This propeller lifts one corner of a 23 g toy quadcopter. It turns clockwise seen from above and drives air down. Heights are measured from the motor's flat top, on the shaft axis.

- The shaft is 0.8 mm in diameter and ends at 5.0 mm. A fixed bush, 1.5 mm across, reaches 0.5 mm.
- The surrounding duct is 32.0 mm across inside at −3.1 mm and 32.2 mm at 1.4 mm, where it begins to flare. Its lip is at 4.9 mm.
- A fixed arm below reaches −0.4 mm.
- Hover thrust is 0.056 N for about 0.33 mN·m. Full thrust is 0.12 N at about 28,000 rpm.
- The shaft joint must carry 2.1 mN·m if the rotor jams.
- Fitting is by hand, and the propeller must be replaceable.
- Children use it in dry rooms; edges must not be sharp.
- The maker's moulds open straight, without slides.

Supply 400,000 a year.

At 28,000 rpm a blade of about 0.05 g pulls outward with roughly 4 N. Its root section is near 4 mm², so the stress is only about 1 MPa. Impact and the shaft fit matter more, which leads to injection-moulded PA6.

Four blades span 31 mm and clear the narrow part of the duct by 0.7 mm at their low trailing corners. They do not overlap from above, so a straight-opening mould releases them. The mould halves part along the blades, so the hub's skirt narrows upward by 0.7° above them and downward by 0.7° below them. A skirt that narrowed upward throughout would catch in the lower mould half by up to 0.04 mm a side. The blades are 0.64 mm thick, with 0.3 mm edges and rounded tip corners. Their angle grows from 29° at a radius of 6 mm to 39° at the tip; this is not the efficient twist, so hover torque needs testing.

Only the last 1.5 mm of the bore is tight, at 0.75 mm. A 0.82 mm guide below it keeps the propeller straight while it is pressed on. The bore's closed end meets the shaft and leaves 0.4 mm below the hub. The hub is cored around its boss to avoid a thick lump. Jam torque at the loosest fit also needs testing.

The model, in CadQuery:

```python
"""Clockwise propeller. Its origin lies on the shaft axis at the hub's lower rim, 0.4 mm above the motor's flat top."""

from math import radians, sqrt, tan
import cadquery as cq

DRAFT, LEAST_DRAFT = 1, 0.7
MOTOR_L = 14
MOTOR_Z = 2.6  # the motor's underside, above the floor that the quadcopter stands on
CAN_TOP = MOTOR_Z + MOTOR_L
SHAFT_OUT = 5
PROP_Z = CAN_TOP + 0.4
BLADES = 4
HUB_D, DOME_Z, HUB_WALL = 6.9, 3.8, 0.8
BOSS_D, BOSS_Z, PROP_BORE = 2.3, 0.5, 0.75  # the bore comes off a ground pin, and the nylon is conditioned before it is pressed on
PROP_GRIP, PROP_GUIDE = 1.5, 0.82  # only the bore's end is tight, so that a thumb presses a propeller on; the rest guides
BLADE_TIP, BLADE_CORNER = 15.35, 0.6
BLADE_T, BLADE_EDGE = 0.64, 0.3
BLADE = [
    (2.1, -2.05, 3.45, 2.2, 0.3, 0.45),
    (3.3, -3.2, 3.55, 2.1, 0.3, 0.55),
    (4.6, -3.8, 3.6, 2.05, 0.3, 0.6),
    (6.1, -3.95, 3.6, 1.95, 0.3, 0.6),
    (7.8, -3.8, 3.62, 1.85, 0.32, 0.55),
    (9.6, -3.55, 3.65, 1.7, 0.35, 0.5),
    (11.5, -3.3, 3.7, 1.6, 0.4, 0.45),
    (13.4, -3.0, 3.75, 1.45, 0.48, 0.4),
    (15.5, -2.7, 3.8, 1.35, 0.55, 0.35),
]


def lean(height, angle=DRAFT):
    return height * tan(radians(angle))


def blade_line(row, side=0, margin=0):
    """Points across a blade's section: on its camber line (side 0), its back (1) or its face (-1), run on by `margin` of the chord."""
    _, lead_y, lead_z, trail_y, trail_z, camber = row
    points = []
    for share in (-margin, 0.06, 0.16, 0.32, 0.5, 0.68, 0.84, 0.94, 1 + margin):
        slope = (trail_z - lead_z + 4 * camber * (1 - 2 * share)) / (trail_y - lead_y)
        thick = (BLADE_T - (BLADE_T - BLADE_EDGE) * (2 * share - 1) ** 8) * sqrt(1 + slope**2)
        points.append((lead_y + share * (trail_y - lead_y), lead_z + share * (trail_z - lead_z) + 4 * camber * share * (1 - share) + side * thick / 2))
    return points


def propeller():
    hub = HUB_D / 2
    hollow = hub - HUB_WALL
    turns = [i * 360 / BLADES for i in range(BLADES)]

    sections = []
    for row in BLADE:
        top, under = blade_line(row, 1), blade_line(row, -1)
        section = cq.Workplane("YZ", origin=(row[0], 0, 0)).spline(top).lineTo(*under[-1]).spline(under[::-1]).close()
        sections.append(section.val())
    # A square tip with rounded corners
    plan = (
        cq.Workplane("XY")
        .polyline([(0, -HUB_D), (BLADE_TIP, BLADE[-1][1] - 0.08), (BLADE_TIP, BLADE[-1][3] + 0.05), (0, hub)])
        .close()
        .extrude(DOME_Z + hub)
        .edges("|Z and >X")
        .fillet(BLADE_CORNER)
    )
    blade = cq.Workplane(obj=cq.Solid.makeLoft(sections)).intersect(plan)

    # Under the blades only the lower mould half forms the hub's skirt, so it narrows downward there; each blade's room runs on to meet the next one's
    sections = []
    for row in BLADE[:3]:
        line = blade_line(row, 0, 0.06)
        section = (
            cq.Workplane("YZ", origin=(row[0], 0, 0))
            .spline(line)
            .lineTo(line[-1][0], -1)
            .lineTo(line[0][0] - lean(DOME_Z), -1)
            .close()
        )
        sections.append(section.val())
    room = cq.Workplane(obj=cq.Solid.makeLoft(sections))
    under = room
    for turn in turns[1:]:
        under = under.union(room.rotate((0, 0, 0), (0, 0, 1), turn))
    skirt = cq.Solid.makeCone(hub - lean(2 * DOME_Z, LEAST_DRAFT), hub, 2 * DOME_Z, pnt=cq.Vector(0, 0, -DOME_Z))
    under = under.cut(cq.Workplane(obj=skirt))

    prop = (
        cq.Workplane("XZ")
        .moveTo(0, 0)
        .lineTo(hub + lean(DOME_Z, LEAST_DRAFT), 0)
        .lineTo(hub, DOME_Z)
        .radiusArc((0, DOME_Z + hub), -hub)
        .close()
        .revolve(360, (0, 0, 0), (0, 1, 0))
        .cut(under)
    )
    for turn in turns:
        prop = prop.union(blade.rotate((0, 0, 0), (0, 0, 1), turn))

    # The hub is cored out round its boss
    root, end = BOSS_D / 2 + lean(DOME_Z), CAN_TOP + SHAFT_OUT - PROP_Z
    crown = (root, DOME_Z + sqrt(hollow**2 - root**2))
    core = (
        cq.Workplane("XZ")
        .moveTo(*crown)
        .lineTo(BOSS_D / 2, BOSS_Z)
        .lineTo(PROP_GUIDE / 2 + 0.2, BOSS_Z)
        .lineTo(PROP_GUIDE / 2, BOSS_Z + 0.3)
        .lineTo(PROP_GUIDE / 2, end - PROP_GRIP - 0.2)
        .lineTo(PROP_BORE / 2, end - PROP_GRIP)
        .lineTo(PROP_BORE / 2, end)
        .lineTo(0, end)
        .lineTo(0, 0)
        .lineTo(hollow + lean(DOME_Z), 0)
        .lineTo(hollow, DOME_Z)
        .radiusArc(crown, -hollow)
        .close()
        .revolve(360, (0, 0, 0), (0, 1, 0))
    )
    return prop.cut(core)


result = propeller()
```
